Carries the front axle of a 0.5 kg floor toy and swivels endlessly under its drive case. Heights are from the floor, other places from the swivel axis.

- Upright shaft: 3 mm steel from 18.9 to 31.8, turning inside the part. A gear hub lies below it.
- Drive case: closes round the part from both sides. Floor from 22.9 to 24.2 with a 7.2 mm opening; a bearing rib above has its underside at 29.1. Nearest inner wall 9 mm away.
- Axle: 2.5 mm, crosswise at height 10. Bearings may stand 7.0 to 8.7 mm out on each side.
- Tyres: 20 mm across, 10.5 to 15.5 mm out.
- Cover below: a dish 43 mm outside and 40.4 inside, rim at 20.5, with the axle bearings' lower halves. Its screw pads are at height 11, 14 mm before and behind the axis.
- Load: 2.5 N running, 110 N when a child leans on the toy. Swivel friction under 1 mN m.
- 100,000 a year.

Low friction decides where the weight rests. I carry it on the end of a 6.4 mm neck, against the case's rib: 0.1 × 2.5 N × 2.4 mm = 0.6 mN m with grease. Resting on the 43 mm plate would multiply the lever.

An 11 mm flange sits 0.4 mm above the case's floor and only keeps the turret in. The groove between flange and plate needs two slides in the mould. Acetal serves as the bearing on the shaft, in a 3.15 mm bore, and on the axle.

Two ribs 1.5 mm thick at ±7.8 mm hold half-round seats for the axle. The cover closes them, so the axle drops in complete with its wheels. A rim 1.2 mm deep centres the cover, and two bosses take its screws.

Under 110 N straight down, the neck's end sees 5 MPa and the axle seats, where draft leaves the ribs 1.3 mm thick, 55 / (1.3 × 2.5) = 17 MPa. The plate can't share the load over its full width: from ribs 8 mm wide it spreads to some 17 mm at the neck, and at the plate's general 1.3 mm that would give 55 N × 4.6 mm / 4.8 mm³ = 53 MPa. Acetal yields at about 65 MPa, which leaves too little for the peak beside the neck. So a strip 17 mm wide from rib to rib is 2 mm thick, with its underside at 19.8: 55 N × 4.6 mm / 11.3 mm³ = 22 MPa. It ends at the ribs, because the tyres' tops reach 20. The peak beside the neck, and the forward push of a leaning child, are to be tested.

The part in build123d (millimetres):

```python
"""Turret."""

import math
from build123d import *

CASE_WALL = 1.3
LEAD_IN = 0.3
PILOT_23 = 1.85
SKIRT_D = 43
SKIRT_TOP = 20.5
STOUT_D = 3
PLAY = 0.15
AXLE_Z = 10
AXLE_RIB_Y = 7.8
TURRET_SCREW_X = 14
TURRET_BOSS_Z = 11
AXLE_D = 2.5
LOWER_BEARING = (29.1, 31.7)
NECK_D, NECK_FOOT, NECK_TOP, CASE_FOOT, FLANGE_D, TURRET_FREE = 6.4, 19.1, LOWER_BEARING[0] - 0.05, 22.9, 11, 0.4
TURRET_GROOVE = (SKIRT_TOP + CASE_WALL, CASE_FOOT + CASE_WALL + TURRET_FREE)
STRIP_W, STRIP_T = 17, 2  # the plate's thicker strip, which carries the load between the axle's ribs and the neck


def polar(r, angle, at=(0, 0)):
    return (at[0] + r * math.cos(math.radians(angle)), at[1] + r * math.sin(math.radians(angle)))


def bearing(a, b):
    return math.degrees(math.atan2(b[1] - a[1], b[0] - a[0]))


def joined(runs):
    """A closed wire from corners, each one point or the three points of an arc."""
    edges = []
    for run, after in zip(runs, runs[1:] + runs[:1]):
        edges += [Edge.make_three_point_arc(*run)] if len(run) == 3 else []
        edges.append(Edge.make_line(run[-1], after[0]))
    return Wire(edges)


def corners(points):
    """An outline through corners (x, y, radius), anticlockwise; called with a size, it grows by that much."""
    def outline(grow=0):
        runs = []
        for i, p in enumerate(points):
            come, go = bearing(points[i - 1], p), bearing(p, points[(i + 1) % len(points)])
            turn = (go - come + 180) % 360 - 180
            out, slant, way = come + turn / 2 - 90, math.cos(math.radians(turn / 2)), math.copysign(1, turn)
            tip = polar(grow / slant, out, p)
            if len(p) == 2:
                runs.append([tip])
                continue
            r = way * max(p[2] + way * grow, 0.1)
            centre = polar(-r / slant, out, tip)
            runs.append([polar(r, a, centre) for a in (come - 90, out, go - 90)])
        return joined(runs)
    return outline


def oblong(x0, x1, y0, y1, *radius):
    return corners([(x, y, *radius) for x, y in ((x0, y0), (x1, y0), (x1, y1), (x0, y1))])


def slab(outline, z0, z1, draft=0.6, grow=0):
    """The outline raised from z0 to z1, narrowing by its draft."""
    if not draft:
        return Solid.extrude(Face(Pos(0, 0, z0) * outline(grow)), (0, 0, z1 - z0))
    return Solid.make_loft([Pos(0, 0, z0) * outline(grow), Pos(0, 0, z1) * outline(grow - abs(z1 - z0) * math.tan(math.radians(draft)))], ruled=True)


def block(x0, x1, y0, y1, z0, z1, draft=0.6):
    return slab(oblong(*sorted((x0, x1)), *sorted((y0, y1))), z0, z1, draft)


def peg(at, d, z0, z1, draft=0.6):
    """A round boss or hole of diameter d at z0, narrowing to z1."""
    base, height = Plane(origin=(*at[:2], z0), x_dir=(1, 0, 0), z_dir=(0, 0, z1 - z0)), abs(z1 - z0)
    return Solid.make_cone(d / 2, d / 2 - height * math.tan(math.radians(draft)), height, base) if draft else Solid.make_cylinder(d / 2, height, base)


def pilot(at, d, mouth, floor):
    """A drafted hole for a thread-forming screw, of diameter d where the screw bites."""
    return peg(at, d + 0.06, mouth, floor)


def lead_in(at, d, mouth, toward, size=LEAD_IN):
    """The chamfer at the mouth of a hole."""
    return peg(at, d + 2 * size, mouth, mouth + math.copysign(size + 0.1, toward - mouth), 45)


def bore(at, d, mouth, end):
    """A plain hole with a lead-in."""
    return [peg(at, d, mouth, end, 0), lead_in(at, d, mouth, end)]


def less(solids, *tools):
    """What is left of each solid outside the tools."""
    return [piece for solid in solids for piece in Compound(ShapeList([solid.cut(*tools)]).solids()).solids()]


def axle_bearings(z):
    """Two ribs from z to the axle, each with half of a bearing."""
    return less([block(-4, 4, y - 0.75, y + 0.75, z, AXLE_Z) for y in (-AXLE_RIB_Y, AXLE_RIB_Y)], Pos(0, 0, AXLE_Z) * Rot(90, 0, 0) * peg((0, 0), AXLE_D + PLAY, -12, 12, 0))


(top, high), r, neck = TURRET_GROOVE, SKIRT_D / 2, NECK_D / 2
with BuildPart() as turret:
    with BuildSketch(Plane.XZ):
        Polygon((0, NECK_FOOT), (neck - 0.2, NECK_FOOT), (neck - 0.1, SKIRT_TOP), (r - 2.5, SKIRT_TOP), (r - 2.45, SKIRT_TOP - 1.2), (r - 1.5 - LEAD_IN, SKIRT_TOP - 1.2), (r - 1.45, SKIRT_TOP - 0.8), (r - 1.4, SKIRT_TOP),
                (r, SKIRT_TOP), (r, top), (neck, top), (neck, high), (FLANGE_D / 2, high), (FLANGE_D / 2, high + CASE_WALL), (neck, high + CASE_WALL), (neck - 0.1, NECK_TOP), (0, NECK_TOP), align=None)
    revolve(axis=Axis.Z)
    add(block(-STRIP_W / 2, STRIP_W / 2, -AXLE_RIB_Y, AXLE_RIB_Y, SKIRT_TOP, top - STRIP_T))  # ends in the ribs, clear of the tyres
    add([*axle_bearings(SKIRT_TOP), *(peg((x, 0), 4.8, SKIRT_TOP, TURRET_BOSS_Z) for x in (-TURRET_SCREW_X, TURRET_SCREW_X))])
    add([*bore((0, 0), STOUT_D + PLAY, NECK_FOOT, NECK_TOP), *(pilot((x, 0), PILOT_23, TURRET_BOSS_Z, SKIRT_TOP) for x in (-TURRET_SCREW_X, TURRET_SCREW_X))], mode=Mode.SUBTRACT)

result = turret.part
```
